The body carries all other pieces of a small air gripper and hangs from a robot bracket. Sizes are in mm from the midpoint between the finger pivots, x across the fingers, z up.

- Pivots: dowels 2.5 m6 x 10, held tight at x = ±6.75.
- Fingers 4.8 thick swing 14° on them. Open, their tails stop at x = ±6.2, above z = 3.7; closed, their shoulders stop at z = 3.7.
- Two 7.95 pistons share an axis along x at z = 9. Their seals, 8.3 across before the bore squeezes them, enter from the ends and run 1.6 to 5.2 from the middle, where air at 8 bar arrives.
- Above: a 5 thick bracket with a 10.2 hole, two M10 x 1 nuts 4 thick, 2 of height adjustment, and an M5 hose fitting on top.
- A 4 mm round magnetic switch slides in along x beside the pistons.
- Knocks: 1,000 N on a pivot or stop.
- At most 15 g; 1,500 a year.

In steel this shape would weigh about 34 g, so it is 6061-T6: sawn from flat bar, the stem turned, the rest milled.

The 10 mm depth matches the dowels and leaves 1 mm beside the 8 mm bore. A 5 mm slot takes the fingers, and the dowel seats are reamed to 2.49 mm for a press fit. The web between slot and bore makes all the stops: its ends when open, its underside when closed. It is 1.3 mm thick at the middle, the place to watch under a knock.

The bore's mouths are widened to 8.4 mm so that the seals pass the slot's edges loose; a cone then squeezes them.

The stem is 18 mm long for both nuts, the bracket and its adjustment. Air runs down it to a 2 mm inlet set 1 mm behind the middle. A central inlet would break into the switch groove. Engraved ticks help to set the switch.

The model, in build123d:

```python
"""Body. Its origin is the middle of the top face, at the foot of the stem, 20.2 above the midpoint between the pivots."""

from math import radians, tan
from build123d import *

BODY_W, BODY_D, BODY_H = 20.5, 10, 29.5
BODY_CORNER, BODY_CHAMFER = 4, 0.4
CHAMFER_END = 4.2  # the top chamfers run out this far to each side of the stem
CHAMFER_TIP = 0.9  # depth of the cone in which they end
STEM_D = 10
STEM_L = 18
STEM_CHAMFER = 0.7
PORT_D = 5
PORT_DEPTH, PORT_CHAMFER = 7, 0.3
WAY_D, WAY_DEPTH = 4.2, 19  # air way down the stem
INLET_D, INLET_Y = 2, 1  # set back to pass the switch groove
BORE_D, BORE_DROP = 8, 11.2  # reamed H7, anodised, then polished to Ra 0.4 for the seals
MOUTH_D, MOUTH_EDGE = 8.4, 0.15  # the seals pass the slot's edges loose
BORE_LEAD_ANGLE = 30  # and are squeezed by a cone behind them
GROOVE_D, GROOVE_MOUTH = 4.1, 3  # C-slot for a 4 mm round magnetic switch
GROOVE_Y, GROOVE_DROP = -3, 5.1
SLOT_W, SLOT_LEAD = 5, 0.3
ROOF_DROP = 16.5  # roof of the finger slot, the closed stop
WEB_HALF = 6.2  # the web under the bore ends here, and is the open stop
PIVOT_X, PIVOT_DROP = 6.75, 20.2
PIN_SINK_D = 2.8
PIN_SEAT_D = 2.49  # reamed P7 and plugged for anodising: bare metal, 0.008 to 0.024 tight on the dowel
TICK_PITCH, TICKS_A_SIDE, TICK_GROUP = 0.8, 12, 5
TICK_SHORT, TICK_LONG, TICK_DEPTH = 1.5, 2.2, 0.15
TICKS = [(k * TICK_PITCH, TICK_SHORT if k % TICK_GROUP else TICK_LONG) for k in range(-TICKS_A_SIDE, TICKS_A_SIDE + 1)]
TICK_TOP = -GROOVE_DROP - GROOVE_MOUTH / 2
UP = (Align.CENTER, Align.CENTER, Align.MIN)
DOWN = (Align.CENTER, Align.CENTER, Align.MAX)


def body_outline():
    with BuildSketch() as outline:
        Rectangle(BODY_W, BODY_H, align=(Align.CENTER, Align.MAX))
        fillet(outline.vertices().group_by(Axis.Y)[0], BODY_CORNER)
    return outline.sketch


def tick(length):
    """One V line of the scale, from the groove downward."""
    with BuildPart() as line:
        with BuildSketch(Plane.XY.offset(TICK_DEPTH)):
            Polygon((0, TICK_DEPTH), (-TICK_DEPTH, 0), (TICK_DEPTH, 0), align=None)
        extrude(amount=-length - TICK_DEPTH)
        with BuildSketch(Plane.XY.offset(-length)):
            Polygon((0, TICK_DEPTH), (0, 0), (TICK_DEPTH, 0), align=None)
        revolve(axis=Axis((0, 0, -length), (0, 1, 0)), revolution_arc=180)
    return line.part


cheeks = [Plane.XZ.offset(BODY_D / 2), Plane.XZ.offset(-BODY_D / 2).rotated((0, 0, 180))]
web_ends = [Plane(origin=(way * WEB_HALF, 0, -BORE_DROP), z_dir=(way, 0, 0)) for way in (1, -1)]
with BuildPart() as body:
    with BuildSketch(Plane.XZ):
        add(body_outline())
    extrude(amount=BODY_D / 2, both=True)
    chamfer(body.faces().filter_by(Axis.Y).edges(), BODY_CHAMFER)
    Box(2 * CHAMFER_END, BODY_D, BODY_CHAMFER, align=DOWN)
    with Locations(*cheeks), Locations((0, CHAMFER_TIP - BODY_CHAMFER)), GridLocations(2 * CHAMFER_END, 0, 2, 1):
        Cone(0, CHAMFER_TIP, CHAMFER_TIP, align=DOWN, mode=Mode.SUBTRACT)

    # Stem and air way
    Cylinder(STEM_D / 2, STEM_L, align=UP)
    chamfer(body.edges().sort_by(Axis.Z)[-1], STEM_CHAMFER)
    with Locations((0, 0, STEM_L)):
        CounterSinkHole(PORT_D / 2, PORT_D / 2 + PORT_CHAMFER, PORT_DEPTH, 90)
        Hole(WAY_D / 2, WAY_DEPTH)
    with Locations((0, INLET_Y, 0)):
        Cylinder(INLET_D / 2, BORE_DROP, align=DOWN, mode=Mode.SUBTRACT)

    # Cross bore and switch groove
    with BuildSketch(Plane.YZ):
        with Locations((0, -BORE_DROP)):
            Circle(BORE_D / 2)
        with Locations((GROOVE_Y, -GROOVE_DROP)):
            Circle(GROOVE_D / 2)
            Rectangle(BODY_D / 2, GROOVE_MOUTH, align=(Align.MAX, Align.CENTER))
    extrude(amount=BODY_W / 2, both=True, mode=Mode.SUBTRACT)
    with Locations(*web_ends):
        with Locations((0, 0, BODY_W / 2 - WEB_HALF)):
            CounterSinkHole(MOUTH_D / 2, MOUTH_D / 2 + MOUTH_EDGE, BODY_W / 2 - WEB_HALF, 90)
        Cone(BORE_D / 2, MOUTH_D / 2, (MOUTH_D - BORE_D) / 2 / tan(radians(BORE_LEAD_ANGLE)), align=DOWN, mode=Mode.SUBTRACT)

    # Slot for the hubs, open into the bore at each end for the tails
    with Locations((0, 0, -ROOF_DROP)):
        Box(BODY_W, SLOT_W, BODY_H - ROOF_DROP, align=DOWN, mode=Mode.SUBTRACT)
        with GridLocations(BODY_W / 2 + WEB_HALF, 0, 2, 1):
            Box(BODY_W / 2 - WEB_HALF, SLOT_W, ROOF_DROP - BORE_DROP, align=UP, mode=Mode.SUBTRACT)
    with BuildSketch(Plane.XY.offset(-BORE_DROP)):
        with PolarLocations(BODY_W / 2 - SLOT_LEAD / 2, 2):
            Trapezoid(SLOT_W + 2 * SLOT_LEAD, SLOT_LEAD, 45, rotation=90)
    extrude(amount=BORE_DROP - BODY_H, mode=Mode.SUBTRACT)

    # Pin seats and scale
    with Locations(*cheeks), Locations((0, -PIVOT_DROP)), GridLocations(2 * PIVOT_X, 0, 2, 1):
        CounterSinkHole(PIN_SEAT_D / 2, PIN_SINK_D / 2, BODY_D / 2, 90)
    for length in (TICK_SHORT, TICK_LONG):
        line = tick(length)
        with Locations([(x, -BODY_D / 2, TICK_TOP) for x, size in TICKS if size == length]):
            add(line, mode=Mode.SUBTRACT)

result = body.part
```
